A camera gimbal hangs under a drone's nose. This part lies on top of the nose and carries the gimbal's weight on rubber.

- Centre: the gimbal's yaw axis. All sizes in mm.
- Four rubber dampers stand at x ±21, y ±13. They are 13 across and button into the part by a neck 6.5 in diameter and 1.5 high.
- Two posts of the gimbal come up from below at x ±10.5, y 0. Each is held by a 2.2 screw from above.
- Gimbal: about 120 g, so 3.5 N at 3 g.
- It sits in the open air and gets wet.
- Keep within 65 × 50 in plan.
- 2,000 needed a year.

All the interfaces lie in one plane, so a flat plate does the job and needs no mould. I rout it from glass-reinforced phenolic laminate, which is stiff, light and stands the wet. The dampers' necks set the thickness at 1.5 mm.

Each pair of dampers carries 1.75 N, 10.5 mm outside the nearest post. That bends the plate with 18 N mm. Two round cut-outs of 18 mm radius narrow the middle to 24 mm, and there the stress is only 18 / 9 = 2 MPa. The cut-outs save weight where the plate isn't needed.

The plate covers the dampers and no more: 55 × 39 mm, with corners of 6.5 mm radius that follow the rubber. The damper holes match the 6.5 mm necks, so the rubber buttons in. The screw holes are 2.4 mm, a clearance fit that lets the screws pull the posts tight.

CAD program (CadQuery, mm):

```python
"""Damper plate."""

import cadquery as cq

DAMPERS = [(x, y) for y in (-13, 13) for x in (-21, 21)]
DAMPER_D = 13
DAMPER_NECK = 6.5
PLATE_THICK, POST_X = 1.5, 10.5
CLEAR = 2.4

(x0, y0), (x1, y1) = DAMPERS[0], DAMPERS[-1]
plate = (
    cq.Workplane("XY")
    .rect(x1 - x0 + DAMPER_D, y1 - y0 + DAMPER_D)
    .extrude(PLATE_THICK)
    .edges("|Z")
    .fillet(DAMPER_D / 2)
    .faces(">Z")
    .workplane(origin=(0, 0, 0))
    .pushPoints([(0, y0 - 17), (0, y1 + 17)])
    .hole(2 * 18)
    .pushPoints(DAMPERS)
    .hole(DAMPER_NECK)
    .pushPoints([(-POST_X, 0), (POST_X, 0)])
    .hole(CLEAR)
)

result = plate
```
